Please design the upper half of a folding arm that carries one rotor of a camera quadcopter. A cover closes it from below. 60,000 a year.

Datum: hinge axis, x along the arm, z = 0 at the hinge's underside.
- Rotor axis at x = 114. Motor seat at z = 3.4, base 18 mm across, three M2 screws on a 12 mm circle. The 20.2 mm bell turns above z = 6.8. The motor's plug passes down 7 mm inboard and needs a round-ended slot of 9.4 x 2.8 mm.
- Hinge: a 9.6 mm journal enters from above to z = 8.8. Below it lies a cam disc, 11.8 x 2 mm, with two keyways 2.5 mm wide from radius 5.05 at ±90 degrees to the arm; the arm must turn it. Shell ribs lie at z = 11.15. Stops touch the flanks 6.3 mm from the centreline.
- The cover brings thread-forming screws 1.7 x 5 mm at x = 11, 57 and 110.6, in cups 3 mm high, and five pairs of teeth 7 mm long from x = 19 to 96.
- Lamp board 12 x 5 mm at x = 89. Five wires and an antenna cable leave at the hinge.
- Folded, another rotor passes at z = -9.

Loads: 2.4 N up and 0.03 N m at the rotor.

The arm is a channel open downward, moulded in PC-ABS. One straight core forms the inside, and the wires are simply laid in before the cover goes on.

The beam is 12.6 mm wide, which sets its flanks on the stops, and 11 mm high, just under the shell's ribs. Walls are 1.2 mm and the top edges are bevelled. At the start of the beam, thrust gives 2.4 x 102 = 245 N mm. Over about 60 mm³ that is 4 MPa, without help from the cover.

The underside drops 7 mm toward the motor, which brings the pod down to the given seat and stays clear of the rotor below. The 22 mm pod has a recessed seat, and its rim ends 0.8 mm under the bell.

An open channel twists easily. Ribs in both walls therefore grip the cover's teeth at five stations.

At the hinge, a 14.8 mm barrel has a 2.2 mm roof with a 9.8 mm bearing hole, two inner keys for the cam, and a notch in its back for the wires. The form is symmetrical about its long plane.

The model, in CadQuery:

```python
"""Front left arm."""

import math
import cadquery as cq

WALL = 1.2
DRAFT, LEAST_DRAFT = 0.7, 0.55
PLAY = 0.1  # between mouldings that nest
LEAD_IN = 0.4
SIDES = (1, -1)  # toward the motor, toward the hinge
PILOT = 1.35
FRONT_ARM = ((32, -16.2, 55.9), -38.8, 88, 114, 7)
ARM_WIDE, ARM_HIGH, ARM_FLAT, ARM_BEVEL, ARM_KNEE = 12.6, 11, 7, 2.8, 12
BARREL, POD, POD_HIGH, POD_BLEND, MOTOR_SINK = 14.8, 22, 13, 1.6, 2.6
BARREL_TOP = 2.2
JOURNAL = 9.6
CEILING = ARM_HIGH - BARREL_TOP
CAM_THICK = 2
CAM_KEY = (2.4, 5.1)
CAM_FLANK = 35
CAM_PAST = 5
RIDGE_R = 4.7
CAM_GAP = PLAY + round(RIDGE_R * math.sin(math.radians(CAM_PAST)) * math.tan(math.radians(CAM_FLANK)), 2)
CAM_Z = CEILING - CAM_GAP - CAM_THICK
ARM_KEYS, ARM_KEY, ARM_KEY_Y = 5, (7, 2.7), (3.9, 4.9)  # teeth on each edge of a cover: length and height; inner and outer face
MOTOR_PLUG_SLOT, MOTOR_PLUG_BACK = (9.4, 2.8), 7  # the motor's plug passes it
CUP_HIGH = 3
LAMP_BACK = 25
LAMP = (12, 5, 0.8)
MOTOR_PCD = 12


def slope(angle):
    return math.tan(math.radians(angle))


def both(half):
    """The whole outline from its left half."""
    return [*half, *[(-x, y) for x, y in reversed(half)]]


def drafted(wide, long, a, b, at=(0, 0), angle=DRAFT):
    """A rectangular block, wide by long at a, which narrows toward b."""
    less = 2 * abs(b - a) * slope(angle)
    return (
        cq.Workplane("XY", origin=(*at, a))
        .rect(wide, long)
        .workplane(offset=b - a)
        .rect(wide - less, long - less)
        .loft(ruled=True)
    )


def pin(d, a, b, at=(0, 0), angle=DRAFT):
    """A round boss or core pin, d across at a, which narrows toward b."""
    high = abs(b - a)
    return cq.Solid.makeCone(
        d / 2, d / 2 - high * slope(angle), high, cq.Vector(*at, a), cq.Vector(0, 0, math.copysign(1, b - a))
    )


def boss(root, tip, at, d):
    """A screw boss, d across at its tip."""
    return pin(d, tip, root, at, -DRAFT)


def pilot(mouth, end, at):
    """The hole in which a screw forms its thread."""
    return pin(PILOT + 0.05, mouth, end, at, LEAST_DRAFT)


def sag(arm, x):
    """Height of the arm's underside at x."""
    return -arm[4] * min(max((x - ARM_KNEE) / (arm_stations(arm)[2] - ARM_KNEE), 0), 1)


def arm_stations(arm):
    return 0, ARM_KNEE, arm[3] - POD / 2 - POD_BLEND - 0.4, arm[3]


def arm_section(wall):
    """The beam's section, moved inward by wall, with its upper corners rounded."""
    half, past = ARM_WIDE / 2, 2 * wall
    corners = both([
        (half + past * slope(1), -past - wall),
        (half - (ARM_HIGH - ARM_BEVEL) * slope(1), ARM_HIGH - ARM_BEVEL),
        (ARM_FLAT / 2, ARM_HIGH),
    ])
    section = cq.Wire.makePolygon([cq.Vector(x, y, 0) for x, y in corners], close=True)
    if wall:
        section = section.offset2D(-wall, "intersection")[0]
    return section.fillet2D(max(0.6 - wall, 0.2), [v for v in section.Vertices() if v.Y > 1])


def arm_body(arm, wall=0.0):
    """Barrel, beam and pod; with a wall, the room in them, open below."""
    length, drop = arm[3:]
    past = 2 * wall
    barrel_top = ARM_HIGH - BARREL_TOP * wall / WALL
    pod_top = POD_HIGH - drop - (MOTOR_SINK + wall if wall else 0)

    section = arm_section(wall)
    sections = [section.moved(cq.Location(cq.Plane.named("YZ", (x, 0, sag(arm, x))))) for x in arm_stations(arm)]
    body = cq.Workplane(obj=cq.Solid.makeLoft(sections, True))
    if wall:
        body = body.cut(
            cq.Workplane(origin=(-1, 0, barrel_top)).box(BARREL / 2, 18, 12, centered=(False, True, False))
        ).cut(
            cq.Workplane(origin=(length - 11, 0, pod_top)).box(12, 18, 18, centered=(False, True, False))
        )
    body = body.union(pin(BARREL - 2 * wall, -past, barrel_top))
    body = body.union(pin(POD - 2 * wall, -drop - past, pod_top, (length, 0)))
    if not wall:
        # Where the beam runs into the pod
        body = (
            body.edges()
            .filter(
                lambda e: e.BoundingBox().xmin > length - POD / 2 - 1
                and e.BoundingBox().zmax < ARM_HIGH - drop + 1
                and e.Center().z > 1 - drop
            )
            .fillet(POD_BLEND)
        )
    return body


def cover_screws(arm):
    return 11, round(arm[3] / 2), arm[3] - 3.4


def wire_gate():
    """The notch by which the wires leave the barrel."""
    x0, x1 = -BARREL / 2 - 1, -4
    return drafted(x1 - x0, 6.8, CAM_Z - 0.3, -2, ((x0 + x1) / 2, 0), -DRAFT)


def key_spots(arm):
    """The cover's teeth wedge between ribs in both walls as its screws are driven, and close the channel against twisting."""
    first, last = 19, arm[3] - 18
    return [first + k * (last - first) / (ARM_KEYS - 1) for k in range(ARM_KEYS)]


def key_room(arm, x):
    return drafted(ARM_KEY[0], ARM_WIDE + 2, sag(arm, x) + WALL / 2, ARM_HIGH + 1, (x, 0))


def key_ribs(arm, x, room):
    low, top = sag(arm, x) + WALL + 0.6, ARM_HIGH
    return (
        drafted(ARM_KEY[0] + 1.9, ARM_WIDE, low, top, (x, 0), -LEAST_DRAFT)
        .cut(key_room(arm, x))
        .cut(drafted(ARM_KEY[0] + 4, 2 * ARM_KEY_Y[0], low, top, (x, 0)))
        .intersect(room)
    )


def cam_keys(low, top):
    y0, y1 = CAM_KEY[1], BARREL / 2 - WALL / 2
    return [drafted(CAM_KEY[0], y1 - y0, low, top, (0, s * (y0 + y1) / 2), -DRAFT) for s in SIDES]


def make_arm(arm):
    length, drop = arm[3:]
    seat, pod = POD_HIGH - MOTOR_SINK - drop, (length, 0)
    piece = arm_body(arm).cut(arm_body(arm, WALL)).cut(wire_gate())
    piece = piece.cut(pin(POD - 2.4, POD_HIGH - drop, seat, pod))  # the motor's seat; the bell runs 0.8 above its rim

    # Bosses, keys, the lamp board's end ribs and holes
    for x in cover_screws(arm):
        ceiling = seat - WALL if x > length - POD / 2 else sag(arm, x) + ARM_HIGH - WALL
        piece = piece.union(boss(ceiling + 0.5, sag(arm, x) + CUP_HIGH, (x, 0), 3.5))
        piece = piece.cut(pilot(sag(arm, x) + CUP_HIGH, ceiling, (x, 0)))
    for key in cam_keys(CAM_Z, CEILING + 0.5):
        piece = piece.union(key)
    room = arm_body(arm, WALL / 2)
    for x in key_spots(arm):
        piece = piece.union(key_ribs(arm, x, room))
    for x in (length - LAMP_BACK + s * (LAMP[0] / 2 + 0.7) for s in SIDES):
        ceiling = sag(arm, x) + ARM_HIGH - WALL
        piece = piece.union(drafted(1, 3, ceiling + 0.4, ceiling - 0.9, (x, 0), 1))

    piece = piece.cut(cq.Workplane(origin=(0, 0, CEILING)).circle(JOURNAL / 2 + PLAY).extrude(BARREL_TOP))
    piece = piece.cut(pin(JOURNAL + 2 * (PLAY + LEAD_IN), ARM_HIGH, ARM_HIGH - LEAD_IN, angle=45))

    screws = cq.Workplane(origin=(*pod, seat)).polarArray(MOTOR_PCD / 2, 0, 360, 3).circle(1.1).extrude(-WALL)
    plug = cq.Workplane(origin=(length - MOTOR_PLUG_BACK, 0, seat)).slot2D(*MOTOR_PLUG_SLOT, 90).extrude(-WALL)
    return piece.cut(screws).cut(plug)


result = make_arm(FRONT_ARM)
```
